The loose floor of a drug-handling chamber is lifted out by gloved hands to wipe up spills, and needs four raised holds along its front edge. It is 2.5 mm 316 stainless and weighs about 6 kg, and one hold may have to take all of it, 70 N with a margin, in any direction. Each stands in a 12.2 mm hole, 38 mm from the floor's front edge, with the nearest neighbour 53 mm away. The underside must stay flat there. Chlorine cleaners and ozone reach every face, liquid must not be trapped, and 80 are made a year.

Gloves and wiping ask for a solid, round shape without a bore, so I turn it from 316 bar in one chucking and part it off. A 12 mm spigot, 2.5 mm long, fills the hole and ends flush below, where it is welded.

Above it a 42 mm foot covers the hole. With the weld below alone, the joint under the foot would be open at its rim, a crevice 15 mm deep all round that traps drug and cleaner. So the rim is welded to the floor all round as well, with a 2 mm fillet ground smooth, which leaves 7 mm between neighbours for a cloth. The foot's top slopes in to the neck, so liquid runs off. The neck is 10 mm thick and 4 mm long under a 16 mm knob, which gives fingertips or a cord a 3 mm edge to pull on. That edge is rounded to 0.5 mm, as a sharp right angle there can cut a glove. The whole stands 34 mm high. A sideways pull of 70 N at 30 mm makes 2.1 N m, or 12 MPa if the spigot takes it alone.

CAD program (CadQuery, mm):

```python
"""Floor port."""

import cadquery as cq

LINER = 2.5

# Welded to the floor at the spigot below, and all round the foot's rim above
PORT = [(0, -LINER), (5.7, -LINER), (6, -2.2), (6, 0), (21, 0), (21, 10), (18, 17), (11, 22), (5, 23), (5, 27), (8, 27), (8, 33), (7, 34), (0, 34)]

port = (
    cq.Workplane("XZ")
    .polyline(PORT)
    .close()
    .revolve(360, (0, 0, 0), (0, 1, 0))
    # The lower outside edge of the collar
    .edges("%CIRCLE")
    .filter(lambda e: abs(e.Center().z - 27) < 0.01 and e.radius() > 7)
    .fillet(0.5)
)

result = port
```
